This is the shell of a stylus probe that is pulled over machined, sometimes oily faces, and it guards the lever inside. With lengths from the stylus and heights from the probe's axis: the lever, 1.4 wide and 1.21 thick with a 2 mm boss at 8.6, starts at -0.8 and rocks about a point at 18.5; a round brass support, 7.95 in diameter, begins at 10.5 and must be fixed against turning by a 2 mm pin at 28.7. A 7.5 mm skid with a 2.75 mm spigot, 0.9 long, seats squarely 2.2 below the axis at 0, and M1.6 screws, 2 long, reach the lever from below at 5.3 and, through a spring, from above at 8.6. The next part starts at 31.0, the way through the instrument is 11.4 mm wide, and knocks arrive through the skid. Output is 2,000 a year.

A round shell that meets oil and knocks is turned from 303 stainless, then cross-drilled and milled.

The body is 9 mm outside with an 8 mm bore, which leaves the support a 0.05 mm glue gap on the diameter and passes the 11.4 mm way. It ends at 30.7, 0.3 mm short of the next part. The nose is 6 mm with a 3 mm bore, enough for the lever and its boss. That bore is blind, so at the front only the skid's hole is open to dirt.

A flat milled 2.2 mm below the axis seats the skid squarely, with a 2.8 mm hole for its spigot. The upper screw enters where the 9 mm body surrounds the 3 mm bore, so it has 3 mm of metal to hold in. A 2.02 mm hole at 28.7 takes the pin.

CAD program (CadQuery, mm):

```python
"""Pickup casing."""

import cadquery as cq

BREAK = 0.3
PIN_D = 2
SKID_D = 7.5
SKID_SEAT_D = 2.8
SKID_SEAT_Z = -2.2
NOSE_D, NOSE_BORE, NOSE_TIP, NOSE_FLOOR, NOSE_FLAT, NOSE_END = 6, 3, -3.2, -1.6, 4, 7
CASING_D = 9
CASING_BORE = 8
CASING_FLOOR = 10.2
CASING_END = 30.7
KEY_PIN_X = 28.7
KEY_HOLE = PIN_D + 0.02
REST_X = 5.3
FORCE_X = 8.6
ADJUSTER = (1.6, 2)
UP, DOWN = 1, -1


def turned(points):
    """A solid of revolution from (radius, length) points."""
    return (
        cq.Workplane("XZ")
        .polyline([(length, radius) for radius, length in points])
        .close()
        .revolve(360, (0, 0, 0), (1, 0, 0))
    )


def casing_nose():
    return [
        (NOSE_D / 2 - BREAK, NOSE_TIP),
        (NOSE_D / 2, NOSE_TIP + BREAK),
        (NOSE_D / 2, NOSE_END),
        (CASING_D / 2 - BREAK, NOSE_END),
        (CASING_D / 2, NOSE_END + BREAK),
    ]


casing = turned([
    (0, NOSE_TIP),
    *casing_nose(),
    (CASING_D / 2, CASING_END),
    (CASING_BORE / 2, CASING_END),
    (CASING_BORE / 2, CASING_FLOOR),
    (NOSE_BORE / 2, CASING_FLOOR),
    (NOSE_BORE / 2, NOSE_FLOOR),
    (0, NOSE_FLOOR - 0.18 * NOSE_BORE),
])

# the flat that squares the skid
casing = casing.cut(
    cq.Workplane("XY")
    .box(2 * SKID_D, NOSE_D, NOSE_D)
    .translate((NOSE_FLAT - SKID_D, 0, SKID_SEAT_Z - NOSE_D / 2))
)

for x, d, side in (
    (0, SKID_SEAT_D, DOWN),
    (REST_X, ADJUSTER[0], DOWN),
    (KEY_PIN_X, KEY_HOLE, DOWN),
    (FORCE_X, ADJUSTER[0], UP),
):
    casing = casing.cut(
        cq.Workplane("XY").center(x, 0).circle(d / 2).extrude(side * CASING_D)
    )

result = casing
```
